Four slotted boards, each 270 mm wide, lie side by side and form a hinged table leaf. Only the two outer boards rest on brackets. We need a bar across the underside that carries the two middle ones; each leaf has two, 3200 a year in all.

Take the leaf's centreline as datum. The boards have lower slots for M8 nuts every 45 mm, at ±22.5, ±67.5 and so on. The brackets' rivet heads begin at ±357 mm. When the leaf hangs folded, its underside is 52 mm from the bench frame, and the bar must touch neither the frame nor the 10 mm thick bracket plates on it, which begin at ±332.5 mm.

In the worst case 500 N stands in the middle of the leaf, right over one bar, which also carries about 120 N of board weight.

With its outermost screws at ±337.5 mm the bar spans 675 mm, and 500 N in the middle gives 84 N m. A flat bar of 40 x 5 mm would see about 500 MPa. An angle of 40 x 40 x 5 mm has a section modulus of 1970 mm³; with the boards' weight it sees about 49 MPa, and it bends less than 1 mm.

One leg lies flat against the boards and takes the screws, the other stands down for stiffness. At 40 mm it leaves 12 mm to the frame and 2 mm to the bracket plates when the leaf is folded.

The length of 710 mm ends 2 mm short of the rivet heads. Six 9 mm holes at 135 mm pitch fall on slots: two under each middle board, one under each outer board. Aluminium angle is a stock section, so the bar is only sawn, drilled in a jig and anodised.

CAD program (build123d, mm):

```python
"""Tie bar, drawn upside down: its face against the boards is at z = 0, and the leg that stands down in use points up. x = 0 is the leaf's centreline."""

from dataclasses import dataclass
from build123d import *

PITCH = {2: 0.4, 3: 0.5, 4: 0.7, 5: 0.8, 6: 1, 8: 1.25, 10: 1.5, 12: 1.75}
CLEAR = {2: 2.4, 3: 3.4, 4: 4.5, 5: 5.5, 6: 6.6, 8: 9, 10: 11, 12: 13}
GRID = 45
TIE_L = 710
TIE_W = 40
TIE_T = 5
TIE_SCREW_X = tuple((i - 2.5) * 3 * GRID for i in range(6))
DOWN = (Align.CENTER, Align.CENTER, Align.MAX)
AXIAL = Plane((0, 0, 0), x_dir=(0, -1, 0), z_dir=(-1, 0, 0))  # radius across, z up


def half_section(points, plane=AXIAL):
    with BuildSketch(plane) as section:
        with BuildLine():
            Polyline(*points, close=True)
        make_face()
    return section.sketch


@dataclass
class Holes:
    """Like holes. Each place is a mouth, with its z out of the metal."""
    places: list
    d: float
    depth: float
    thread: float = 0  # tapped length
    pitch: float = 0  # if not coarse
    sink: float = 0  # diameter of the countersink
    counter: tuple = ()  # diameter and depth of the counterbore
    reamed: bool = False

    @property
    def drill(self):
        return round(self.d - (self.pitch or PITCH[self.d]) - 0.001, 1) if self.thread else self.d


def bore(*patterns):
    """Cuts the holes from the part that is being built."""
    above = 0.1
    for holes in patterns:
        with Locations(*[mouth * Pos(0, 0, above) for mouth in holes.places]):
            if holes.thread < holes.depth:
                Cylinder(holes.drill / 2, holes.depth + above, align=DOWN, mode=Mode.SUBTRACT)
            if holes.thread:
                Cylinder(holes.d / 2, holes.thread + above, align=DOWN, mode=Mode.SUBTRACT)
            if holes.sink:
                Cone(holes.d / 4, holes.sink / 2 + above, holes.sink / 2 + above - holes.d / 4, align=DOWN, mode=Mode.SUBTRACT)
            if holes.counter:
                Cylinder(holes.counter[0] / 2, holes.counter[1] + above, align=DOWN, mode=Mode.SUBTRACT)


def tie_bar_holes():
    return Holes([Pos(x, TIE_W / 2 + TIE_T, TIE_T) for x in TIE_SCREW_X], CLEAR[8], TIE_T)


with BuildPart() as bar:
    extrude(half_section([(0, 0), (TIE_W, 0), (TIE_W, TIE_T), (TIE_T, TIE_T), (TIE_T, TIE_W), (0, TIE_W)], Plane.YZ), amount=TIE_L / 2, both=True)
    bore(tie_bar_holes())

result = bar.part
```
